A quadcopter's propeller has two folding blades held between a lower and an upper plate. This is the upper one; it also spaces the two and stops the blades. The datum is the rotor's axis at the lower plate's top face.

- Pivots: 5 mm bushes, 6.4 mm tall, 21 mm either side of the axis, each clamped by an M3 cap screw from above.
- Motor: two M3 screws, 6 mm either side on the same line, pass through both plates into threads 4.4 mm deep. The lower plate is 3 mm thick. M3 button-head screws 14 mm long are in stock.
- The 4 mm shaft end stands 2 mm above the datum and centres the hub.
- Blade roots are 15 mm wide. They swing 90° either way from straight out and must stop within 2° beyond.
- Load: 400 N outward on each pivot at 4,500 rpm; 0.6 N m of torque.
- 600 a year.

A failure here throws a blade, so I mill the plate and its spacer in one piece from 7075-T6. Even if the 2 mm plate took a pivot's 400 N alone, the section beside the hole, (10 − 3.2) × 2 mm, would see only 29 MPa. The surplus strength is for blade strikes.

A block 6.4 mm deep under the plate matches the bushes, so that screws clamp metal on metal. Its ends lie 13.3 mm from the axis, 0.2 mm clear of the 15 mm roots. A root turned about 1.7° past its folded position meets the block with its flank, and that is the stop.

The field round the motor screws is sunk 1.2 mm. A 14 mm screw then reaches 3.8 mm into the motor instead of 2.6, without touching bottom. A 4 mm bore, 3 mm deep, takes the shaft's end. The outline narrows from 13 to 10 mm at the rounded ends.

The part in CadQuery (millimetres):

```python
"""Upper hub plate. z = 0 is its top; the block under it spaces the plates and stops the blades."""

import cadquery as cq

SIDES = (1, -1)
LEAD_IN = 0.3
PROP_PITCH = 12
PROP_PILOT = 4
PIVOT = 21  # from the motor's axis
HUB_W, HUB_END, HUB_BLOCK = 13, 10, 13.3
HUB_UPPER_T = 2
HUB_HOLE = 3.2
HUB_SINK, HUB_FIELD, HUB_FIELD_R = 1.2, [(5.2, 10.5), (1.8, 16)], 1.8  # the sunk field round the hub screws: depth, a quarter of its corners, their radius
PILOT_DEPTH = 3
WASHER_T = 1
SHIM_T = 0.2
CORD_GAP = 1.2
ROOT_T = 4
HUB_GAP = CORD_GAP + SHIM_T + ROOT_T + WASHER_T
HUB_SCREWS = [(0, s * PROP_PITCH / 2) for s in SIDES]
PIVOTS = [(0, s * PIVOT) for s in SIDES]


def hub_outline():
    half = [(HUB_END / 2, PIVOT + HUB_END / 2), (HUB_END / 2, PIVOT - 3), (HUB_W / 2, HUB_BLOCK), (HUB_W / 2, -HUB_BLOCK), (HUB_END / 2, 3 - PIVOT), (HUB_END / 2, -PIVOT - HUB_END / 2)]
    return (
        cq.Workplane("XY")
        .polyline(half + [(-x, -y) for x, y in half])
        .close()
        .extrude(-HUB_UPPER_T)
        .edges("|Z")
        .filter(lambda e: abs(e.Center().y) > PIVOT)
        .fillet(HUB_END / 2 - 0.5)
        .edges("|Z")
        .filter(lambda e: abs(abs(e.Center().y) - PIVOT + 3) < 0.01)
        .fillet(6)
    )


def hub_field():
    half = [(x, -y) for x, y in reversed(HUB_FIELD)] + HUB_FIELD
    return (
        cq.Workplane("XY")
        .polyline(half + [(-x, -y) for x, y in half])
        .close()
        .extrude(-HUB_SINK)
        .edges("|Z")
        .fillet(HUB_FIELD_R)
    )


block = cq.Workplane("XY", origin=(0, 0, -HUB_UPPER_T - HUB_GAP)).box(
    HUB_W, 2 * HUB_BLOCK, HUB_GAP, centered=(True, True, False)
)
plate = hub_outline().faces(">Z").edges().chamfer(LEAD_IN).union(block).cut(hub_field())
plate = plate.copyWorkplane(cq.Workplane("XY")).pushPoints(HUB_SCREWS + PIVOTS).hole(HUB_HOLE)
plate = (
    plate.faces("<Z")
    .workplane(origin=(0, 0, 0))
    .cskHole(PROP_PILOT, PROP_PILOT + 2 * LEAD_IN, 90, PILOT_DEPTH)
)

result = plate
```
